This housing of a fibre-optic transceiver, 100,000 a year, latches in a host cage and passes heat to a sink on top at up to 70 °C. From the nose tip and underside, its cage section is 18.35 × 8.5 mm to 57.3, with a stop face at 4.2 and side latch shoulders at 33.8; a cover closes it from below at 2.8, a 1 mm board with bare margins and notches at 13 lies at 2.25 to 3.25, and two 7 × 3 mm heat pads (23.3 back, 4.7 off centre) need metal 0.8 above the board. A 0.46 mm steel slider moves 2 mm along both sides and over the rear from 65.4, against two 1.6 mm springs from 59.7 to 69.1, 7.1 off centre, while a 6.35 mm hexagon flange at 66.1 to 67.3, on an axis 4.25 up, brings in 90 N of cable pull. Optics up to 10 mm wide stand 4.2 above the board from 27.2 to 45.7, and a pad on the cover presses the board up. Behind the hexagon flange come a conductive 3 × 1 mm O-ring and, at 70.5 to 71.9, the 7.2 mm flange of a 6 mm boot, 6.4 across its flats.

The housing must conduct heat, shield, and hold latch shoulders in place, so I cast it in zinc and plate it with nickel. At this volume a die with two side slides pays, and the slides form the side recesses.

The recesses are 0.56 mm deep, so the 0.46 mm slider lies flush with 0.1 to spare. They deepen behind the latch shoulders to let the cage's flaps in. The roof is 0.9 mm thick over the board, with two bosses left standing down to the heat pads.

The board rests on its bare margins, and posts in its side notches fix it lengthwise. Half of a hexagon seat takes the cable's flange. Its bearing ring, shared with the cover, is 18.3 mm², so 90 N gives 4.9 MPa.

For the cover I put two hooks with 45° ramps at the nose, which lift it against the seam, and two tapped M2 holes at 56 mm. The springs drop into pockets open from below.

The model, in CadQuery:

```python
"""Upper shell."""

from math import cos, radians, tan
import cadquery as cq

WIDTH, HEIGHT = 18.35, 8.5
HALF = WIDTH / 2
STOP_X = 4.2
LATCH_X = STOP_X + 29.6
CARD_X, CARD_Z, CARD_W, CARD_T = STOP_X - 2.5, 2.25, 16.4, 1.0
CARD_TOP, CARD_BEVEL = CARD_Z + CARD_T, 0.3
LENGTH, SEAM_Z, PLAY, EDGE_R = 73, 2.8, 0.1, 0.2
NOSE_X, LIP_Z, LIP_T, RAIL = 8, 6.2, 0.7, 0.7
LEAD_IN = (1.2, 0.25)
KEY_W, KEY_END = 1.0, 20.7
WINDOW, WINDOW_Y = 1.6, 6.2
HUMP_FOOT, HUMP_X, HUMP_Z = 57.3, 61.7, 10.9
HOOK_X, HOOK_Z, HOOK_RAMP, HOOK_Y = 10.5, 2.1, 1.3, CARD_W / 2 + PLAY
SCREW_X = 56
SCREW_Y = 6.9
FLOAT = 0.2  # the cover's lengthwise room: it is pushed home on the hooks, then screwed
SHOULDER_BREAK = (0.35, 0.2)
DRAFT, CORE_DRAFT = 1, 2.5
WALL, ROOM_W, ENGINE_ROOM_W, ROOM_R, FLOOR_R, ROOM_END = 0.9, 14, 12.8, 0.8, 0.4, 50.5
CHANNEL_W = 7.2
REAR_ROOM_X = 59.5
REAR_ROOM_W = 11.2
BOSS_L, BOSS_Z = 5, 2.0  # the seam steps down to the screw bosses, and again to the spring pockets
BOSS_X, BOSS_END = SCREW_X - BOSS_L / 2, SCREW_X + BOSS_L / 2
LAPS, LAP_Y, LAP_T, LAP_H = [(20, 30.5), (44, 52)], 7.1, 0.7, 0.8  # tongues that close the side seams
SEAT_Z = CARD_Z - PLAY  # room for a thick board, which the pad on the cover lifts against this shell
RELIEF = 0.3  # between the shells and any copper on the board
SCREW_D = 2
SCREW_PITCH = 0.4
TAP_DEPTH = 4.8
DRILL_DEPTH = 5.45
SADDLE_X, SADDLE_W = 65, 8.8
STRIP = 0.46
U_BEND_R = 0.7
STROKE = 2
ARM_Y, ARM_Z0, ARM_Z1 = HALF - STRIP / 2, 1.45, 7.45
RECESS_Y = ARM_Y - STRIP / 2 - PLAY
BRIDGE_X, BRIDGE_Z = 65.4, 10.7
HUMP_END = BRIDGE_X - 0.03  # the slider's forward stop, with room for the plating
LEDGE_Z, DECK_Z = ARM_Z0 - PLAY, BRIDGE_Z - STRIP - PLAY
DIP_X = 42
DIP = 0.8
CAM_X = 31.6
CAM_Z1 = 5.8
LUG_X = 59.5
SPRING_D = 1.6
SPRING_L = 9.4
SPRING_X = LUG_X + STRIP / 2
SPRING_Y = 7.1
POCKET_R = SPRING_D / 2 + PLAY
SPRING_CUP = 1.3
CABLE_D, CABLE_Z = 3, HEIGHT / 2
BOOT_D = 6
BOOT_X, BOOT_FLANGE_D, BOOT_FLANGE_L, BOOT_FLATS = 70.5, 7.2, 1.4, 6.4
ANCHOR_X = 66.1
ANCHOR_HEX = 6.35
ANCHOR_FLANGE_L = 1.2
GASKET_SEAT_D = 4.6
CARD_END, CARD_STEP_X, CARD_REAR_W, ROUTER_R = 52, 17, 13.8, 0.5
POST_X, POST_L, POST_Y = 13, 2, 7.4
PAD_GAP = 0.8
ROOF_PAD, ROOF_PAD_X, ROOF_PAD_Y = (7, 3, 1), 23.3, 4.7  # on the board, each side of the lanes
ROOF_BOSS_Z = CARD_TOP + PAD_GAP
ROOF_BOSS_X, ROOF_BOSS_END, ROOF_BOSS_Y = ROOF_PAD_X - ROOF_PAD[0] / 2 - 0.2, ROOF_PAD_X + ROOF_PAD[0] / 2 + 0.1, ROOF_PAD_Y - ROOF_PAD[1] / 2 - 0.2


def span(x0, x1, y0, y1):
    """Corners of a rectangle, anticlockwise."""
    (x0, x1), (y0, y1) = sorted((x0, x1)), sorted((y0, y1))
    return [(x0, y0), (x1, y0), (x1, y1), (x0, y1)]


def both_sides(half):
    """A closed outline from its half at +y."""
    return [(x, -y) for x, y in half] + half[::-1]


def prism(outline, z0, z1):
    """A plan outline, raised from z0 to z1."""
    return cq.Workplane(origin=(0, 0, z0)).polyline(outline).close().extrude(z1 - z0)


def pocket(x0, x1, width, z0, z1, radius=ROOM_R):
    """A drafted core with round corners, open at z0."""
    plan = cq.Sketch().rect(x1 - x0, width).vertices().fillet(radius)
    return (
        cq.Workplane(origin=((x0 + x1) / 2, 0, z0))
        .placeSketch(plan)
        .extrude(z1 - z0, taper=CORE_DRAFT)
        .faces(">Z")
        .edges()
        .fillet(FLOOR_R)
    )


def card_outline():
    """The board's plan: a step clears the laps and latch dips, two notches sit on the shell's posts."""
    front, rear, post, bevel = CARD_W / 2, CARD_REAR_W / 2, POST_L / 2, CARD_BEVEL + PLAY
    return both_sides([(CARD_X, front - bevel), (CARD_X + bevel, front), (POST_X - post, front), (POST_X - post, POST_Y), (POST_X + post, POST_Y),
                       (POST_X + post, front), (CARD_STEP_X, front), (CARD_STEP_X, rear), (CARD_END, rear)])


def card_seat():
    """What both shells leave free for the board. They bear only on its bare margins: the front wall arches over the tracks."""
    seat = (
        cq.Workplane(origin=(0, 0, SEAT_Z))
        .polyline(card_outline())
        .close()
        .offset2D(PLAY, "intersection")
        .extrude(CARD_TOP - SEAT_Z)
        .edges("|Z")
        .filter(lambda e: CARD_X + 1 < e.Center().x < CARD_END - 1 and abs(e.Center().y) < CARD_W / 2 - PLAY)
        .fillet(ROUTER_R - PLAY)
    )
    return seat.union(prism(span(NOSE_X, HOOK_X, -ROOM_W / 2, ROOM_W / 2), CARD_TOP, CARD_TOP + RELIEF))


def laps(play, end_play):
    """The cover's tongues, or with play their grooves in the upper shell."""
    tongues = cq.Workplane()
    for x0, x1 in LAPS:
        outline = span(x0 - end_play, x1 + end_play, LAP_Y - play, LAP_Y + LAP_T + play)
        tongues = tongues.add(prism(outline, SEAM_Z, SEAM_Z + LAP_H + play))
    return tongues.combine().mirror("XZ", union=True)


def slider_room():
    """What both shells leave free at their sides: arm recesses, latch dips and cam slots.

    The cams ride on the floor, and lift the cage's flaps on to the broken edges of the shoulders.
    """
    z0, z1, floor = LEDGE_Z, ARM_Z1 + PLAY, RECESS_Y + PLAY - DIP
    arm = [(LATCH_X, floor), (LATCH_X + STROKE + 1, floor), (DIP_X + STROKE + 1, RECESS_Y), (LENGTH + 1, RECESS_Y), (LENGTH + 1, HALF),
           (LATCH_X - SHOULDER_BREAK[0], HALF), (LATCH_X, HALF - SHOULDER_BREAK[1])]
    return (
        prism(arm, z0, z1)
        .union(prism(span(CAM_X - PLAY, LATCH_X, floor, HALF), SEAM_Z, CAM_Z1 + PLAY))
        .union(prism(span(HUMP_END, LENGTH + 1, RECESS_Y, HALF), z1, HUMP_Z))
        .mirror("XZ", union=True)
    )


def cable_seat():
    """Fibre passage, and the seats of gasket, boot flange and boot; the anchor's hexagon keeps the cable from twisting the fibres."""
    steps = [(SADDLE_X - 1, CABLE_D), (ANCHOR_X, GASKET_SEAT_D), (BOOT_X, BOOT_FLANGE_D + PLAY), (BOOT_X + BOOT_FLANGE_L, BOOT_D), (LENGTH + 1, 0)]
    profile = [(steps[0][0], 0)]
    for (x0, d), (x1, _) in zip(steps, steps[1:]):
        profile += [(x0, d / 2), (x1, d / 2)]
    profile.append((steps[-1][0], 0))
    flat = ANCHOR_HEX / 2 + PLAY
    corner = flat / cos(radians(30))
    hexagon = (
        cq.Workplane("YZ", origin=(ANCHOR_X - FLOAT, 0, CABLE_Z))
        .polyline([(flat, -corner / 2), (flat, corner / 2), (0, corner), (-flat, corner / 2), (-flat, -corner / 2), (0, -corner)])
        .close()
        .extrude(FLOAT + ANCHOR_FLANGE_L)
    )
    return (
        cq.Workplane(origin=(0, 0, CABLE_Z))
        .polyline(profile)
        .close()
        .revolve(360, (0, 0, 0), (1, 0, 0))
        .intersect(cq.Workplane(origin=(LENGTH, 0, CABLE_Z)).box(LENGTH, WIDTH, BOOT_FLATS + PLAY))
        .union(hexagon)
    )


def tapped_holes():
    places = [(SCREW_X, s * SCREW_Y) for s in (1, -1)]
    thread = cq.Workplane(origin=(0, 0, BOSS_Z)).pushPoints(places).circle(SCREW_D / 2).extrude(TAP_DEPTH)
    drill = cq.Workplane(origin=(0, 0, BOSS_Z)).pushPoints(places).circle((SCREW_D - SCREW_PITCH) / 2).extrude(DRILL_DEPTH)
    return thread.union(drill)


def hook_line(relief):
    """The joint at the nose, from the underside to the seam; only its ramp bears."""
    back, tip = HOOK_X + HOOK_RAMP + relief, HOOK_X + relief
    return [(back, 0), (back, HOOK_Z - HOOK_RAMP - relief), (tip, HOOK_Z - relief), (tip, SEAM_Z)]


roof, lean, step, spring_end = HEIGHT - WALL, tan(radians(DRAFT)), BOSS_END + FLOAT, SPRING_X + SPRING_L
side = [(0, LIP_Z), (NOSE_X, LIP_Z), (NOSE_X + lean * (LIP_Z - SEAM_Z), SEAM_Z), (BOSS_X, SEAM_Z), (BOSS_X, BOSS_Z), (step, BOSS_Z), (step, LEDGE_Z),
        (LENGTH - lean * (DECK_Z - LEDGE_Z), LEDGE_Z), (LENGTH, DECK_Z), (HUMP_END, DECK_Z), (HUMP_END, HUMP_Z), (HUMP_X, HUMP_Z), (HUMP_FOOT, HEIGHT), (0, HEIGHT)]
shell = (
    cq.Workplane("XZ", origin=(0, HALF, 0))
    .polyline(side)
    .close()
    .extrude(WIDTH)
    .edges()
    .filter(lambda e: abs(e.Center().y) > HALF - PLAY and e.Center().z > HEIGHT - 0.01 and e.Center().x < HUMP_END - 1)
    .fillet(EDGE_R)
)

# Hooks whose 45 degree ramps lift the cover's nose against the seam, with the lead-in for the cage
hook = (
    cq.Workplane("XZ", origin=(0, HALF, 0))
    .polyline([(NOSE_X + lean * LIP_Z, 0), *hook_line(0), (NOSE_X + lean * (LIP_Z - SEAM_Z), SEAM_Z)])
    .close()
    .extrude(HALF - HOOK_Y)
    .edges("|Y and >X")
    .fillet(0.4)
    .mirror("XZ", union=True)
)
shell = shell.union(hook)
lead_in = prism([(NOSE_X, HALF - LEAD_IN[1]), (NOSE_X + LEAD_IN[0], HALF), (NOSE_X, HALF)], 0, LIP_Z)
shell = shell.cut(lead_in.mirror("XZ", union=True))

# Stop recess, key groove and the two windows of the lip
shell = shell.cut(prism(span(0, STOP_X, RAIL - HALF, HALF - RAIL), LIP_Z + LIP_T, LIP_Z + LIP_T + HEIGHT))
shell = shell.cut(prism(span(0, KEY_END, HALF - RAIL - KEY_W, HALF - RAIL), LIP_Z + LIP_T, LIP_Z + LIP_T + HEIGHT))
windows = (
    cq.Workplane(origin=(0, 0, LIP_Z))
    .pushPoints([(STOP_X - WINDOW / 2, s * WINDOW_Y) for s in (1, -1)])
    .rect(WINDOW, WINDOW)
    .extrude(LIP_T)
)
shell = shell.cut(windows)

# Rooms for the board, the fibres and the cable entry; two heat bosses stay, from the roof down to the pads
for x0, x1, width, z0, z1 in ((NOSE_X + WALL + PLAY, ROOF_BOSS_X, ROOM_W, SEAM_Z, roof), (CARD_STEP_X, LATCH_X, 2 * ROOF_BOSS_Y, SEAM_Z, roof),
                              (CARD_STEP_X, LATCH_X, ENGINE_ROOM_W, SEAM_Z, ROOF_BOSS_Z), (ROOF_BOSS_END, ROOM_END, ENGINE_ROOM_W, SEAM_Z, roof),
                              (ROOM_END - 2, HUMP_X, CHANNEL_W, LEDGE_Z, roof)):
    shell = shell.cut(pocket(x0, x1, width, z0, z1))
spread = 2 * HEIGHT * tan(radians(CORE_DRAFT))
saddle = (
    cq.Workplane(origin=((SADDLE_X + LENGTH) / 2, 0, CABLE_Z))
    .rect(LENGTH - SADDLE_X, SADDLE_W)
    .workplane(offset=HEIGHT)
    .rect(LENGTH - SADDLE_X + spread, SADDLE_W + spread)
    .loft()
)
shell = shell.cut(pocket(REAR_ROOM_X, LENGTH - WALL - PLAY, REAR_ROOM_W, LEDGE_Z, HEIGHT).cut(saddle))
shell = shell.cut(prism(span(SADDLE_X, LENGTH, -SADDLE_W / 2, SADDLE_W / 2), LEDGE_Z, CABLE_Z))
shell = shell.cut(cable_seat())
shell = shell.cut(laps(PLAY, FLOAT))

# Posts that locate the board by its notches
post = prism(span(POST_X - POST_L / 2, POST_X + POST_L / 2, POST_Y, CARD_W / 2), CARD_Z, SEAM_Z)
shell = shell.union(post.mirror("XZ", union=True))
shell = shell.cut(card_seat())

# Spring pockets, loaded in the open between the slider's lug and a cup
spring_pocket = prism([(step, SPRING_Y - POCKET_R), (spring_end, SPRING_Y - POCKET_R), (spring_end, SPRING_Y + POCKET_R),
                       (spring_end - SPRING_CUP, SPRING_Y + POCKET_R), (spring_end - SPRING_CUP, HALF), (step, HALF)],
                      LEDGE_Z, LEDGE_Z + 2 * POCKET_R)
shell = shell.cut(spring_pocket.mirror("XZ", union=True))
shell = shell.cut(tapped_holes())
shell = shell.cut(slider_room())
bend = (
    cq.Workplane("YZ", origin=(HUMP_END, 0, 0))
    .polyline([(RECESS_Y, DECK_Z - U_BEND_R), (RECESS_Y, DECK_Z), (RECESS_Y - U_BEND_R, DECK_Z)])
    .close()
    .extrude(LENGTH - HUMP_END)
)
shell = shell.cut(bend.mirror("XZ", union=True))

result = shell
```
